We need the door that closes the battery bay under a small toy quadcopter, 100,000 a year. Datum: the middle of the craft, at the level of the bay's mouth, y toward the tail, z up into the bay.

The bay is 27.9 mm wide outside and 26.3 inside, back to y = 28.5. Ahead of y = -17.4 it narrows to 12.7 mm at y = -26.2. A ledge 0.9 mm thick crosses the nose. Its rear edge is at y = -24.1, bevelled 25 degrees below, with the front wall at y = -25.4. At the tail an M2 insert faces down at y = 31.2, z = 3.5. The screw is M2 x 8, with thread on the last 3 mm only and a 1.4 mm neck.

The cell (15 g, 25 x 42 mm, centred at y = 6.2) lies 1 mm above the mouth on an 18 x 24 mm pad. A one-metre fall, stopped in 10 mm, makes it press with about 15 N. It gets warm. Opening must need a tool, and the screw must stay with the door. Our moulds have no slides.

The door needs one tool-operated fastening, so I hook the front and screw the rear. It is injection moulded in ABS, 1.2 mm thick. The 15 N of a fall bends it at about 30 MPa across the front slots, under the 40 MPa or so that ABS bears.

The hook is 7 mm wide and reaches 1.1 mm over the ledge, with 0.2 mm of play above it. The plate stops at the hook's heel, so the mould can form the hook's underside from outside without a slide.

At the rear, an ear carries a tower that meets the insert's face. The screw's thread is wound once through a 1.6 mm hole, after which the neck turns freely. When undone, the 3 mm of thread draws back into the 3.5 mm deep tower and the screw stays put.

Two lips, 0.8 mm high, locate the door inside the bay's side walls and stop 0.2 mm short of the cell. Four slots, 7 x 1.5 mm, let air reach the cell before and behind the pad.

CAD program (FreeCAD, mm):

```python
"""Battery door. Hooks over the ledge in the bay's nose, swings shut and is screwed at the rear.

Here z = 0 is the door's outer face, 1.2 below the bay's mouth; x and y are the craft's.
Only RIM_Z, BAY_Z and LEDGE_TOP are heights in the craft, where the mouth lies at 9."""

import math
import FreeCAD as App
import Part
from FreeCAD import Vector

RIM_Z = 21.5
DRAFT = 1
PLAY, FIT = 0.15, 0.2  # at each side of a moulded edge; on a diameter, and at a catch
BAY = [(6.4, -26.3, 2), (14.1, -17.5, 2), (14.1, 28.6, 2.5)]  # the bay's outline at RIM_Z as (x, y, corner radius); its walls lean in toward the mouth at BAY_Z
BAY_Z, BAY_WALL, BAY_DRAFT, DOOR_T = 9, 1.05, 0.6, 1.2
CELL_W = 25
CELL_Y = 6.2
LEDGE_Y = -24.1
LEDGE_TOP = 9.9
HOOK_W = 7
HOOK_T = 1.1
HOOK_GRIP = 1.1
HOOK_HEEL, HOOK_TOE, HOOK_Z = LEDGE_Y + FIT, LEDGE_Y - HOOK_GRIP, DOOR_T + LEDGE_TOP - BAY_Z + FIT
LIP_W, LIP_H, LIP_L = 1, 0.8, 34
PAD_L = 24
LOCK_D = 2
LOCK_NECK_D = 1.4
DOOR_SCREW_Y, EAR_D, TOWER_D, TOWER_H = 31.2, 6, 4.4, 3.5


def rounded(corners):
    """A polygon through (x, y, corner radius)."""
    points = [Vector(x, y, 0) for x, y, r in corners]
    arcs = []
    for i, (x, y, r) in enumerate(corners):
        p = points[i]
        u = (points[i - 1] - p).normalize()
        v = (points[(i + 1) % len(points)] - p).normalize()
        half = u.getAngle(v) / 2
        reach = r / math.tan(half)
        middle = p + (u + v).normalize() * (r / math.sin(half) - r)
        arcs.append((p + u * reach, middle, p + v * reach))
    edges = []
    for i, arc in enumerate(arcs):
        edges.append(Part.LineSegment(arcs[i - 1][2], arc[0]).toShape())
        edges.append(Part.Arc(*arc).toShape())
    return Part.Face(Part.Wire(edges))


def symmetric(half):
    return rounded(half + [(-x, y, r) for x, y, r in reversed(half)])


def slot(a, b, d):
    """A slot of width d whose ends are centred on a and b."""
    along = (b - a).normalize() * (d / 2)
    across = Vector(-along.y, along.x, 0)
    return Part.Face(Part.Wire([
        Part.LineSegment(a - across, b - across).toShape(),
        Part.Arc(b - across, b + along, b + across).toShape(),
        Part.LineSegment(b + across, a + across).toShape(),
        Part.Arc(a + across, a - along, a - across).toShape(),
    ]))


def post(d, z0, z1, angle=DRAFT):
    """A round post that has that diameter at z1, its free end, and thickens toward z0."""
    root = d / 2 + abs(z1 - z0) * math.tan(math.radians(angle))
    return Part.makeCone(root, d / 2, abs(z1 - z0), Vector(0, 0, z0), Vector(0, 0, z1 - z0))


def web(profile, width):
    """A profile of (y, z) drawn out evenly to both sides."""
    points = [Vector(-width / 2, y, z) for y, z in profile]
    return Part.Face(Part.makePolygon(points + points[:1])).extrude(Vector(width, 0, 0))


lean = (RIM_Z - BAY_Z) * math.tan(math.radians(BAY_DRAFT))
up = Vector(0, 0, DOOR_T)
door = symmetric(BAY).makeOffset2D(-lean).extrude(up)
door = door.common(Part.makeBox(2 * CELL_W, DOOR_SCREW_Y - HOOK_HEEL, DOOR_T, Vector(-CELL_W, HOOK_HEEL, 0)))
ear = slot(Vector(0, DOOR_SCREW_Y - 4, 0), Vector(0, DOOR_SCREW_Y, 0), EAR_D).extrude(up)
door = door.fuse(ear).removeSplitter()
door = door.makeChamfer(0.3, [e for e in door.Edges if e.CenterOfMass.z < 0.01])

screw = Vector(0, DOOR_SCREW_Y, 0)
door = door.fuse(post(TOWER_D, DOOR_T, DOOR_T + TOWER_H).translated(screw))
door = door.cut(post(LOCK_D + 0.3, DOOR_T + TOWER_H, DOOR_T).translated(screw))
door = door.cut(Part.makeCylinder(LOCK_NECK_D / 2 + FIT / 2, DOOR_T + TOWER_H + 2, screw - Vector(0, 0, 1)))

# Cooling slots before and behind the pad
for x in (-4.5, 4.5):
    for y in (CELL_Y - (PAD_L + 7) / 2, CELL_Y + (PAD_L + 7) / 2):
        reach = (7 - 1.5) / 2
        door = door.cut(slot(Vector(x - reach, y, 0), Vector(x + reach, y, 0), 1.5).extrude(up))

hook = [(HOOK_HEEL, DOOR_T), (HOOK_HEEL + HOOK_T, DOOR_T), (HOOK_HEEL + HOOK_T, HOOK_Z + HOOK_T - 0.4), (HOOK_HEEL + HOOK_T - 0.4, HOOK_Z + HOOK_T), (HOOK_TOE, HOOK_Z + HOOK_T),
        (HOOK_TOE, HOOK_Z + 0.3), (HOOK_TOE + 0.3, HOOK_Z), (HOOK_HEEL, HOOK_Z)]
door = door.fuse(web(hook, HOOK_W))
for side in (1, -1):
    x = side * (BAY[1][0] - BAY_WALL - PLAY - LIP_W / 2)
    door = door.fuse(Part.makeBox(LIP_W, LIP_L, LIP_H, Vector(x - LIP_W / 2, CELL_Y - LIP_L / 2, DOOR_T)))

result = door.removeSplitter()
Part.show(result)
```
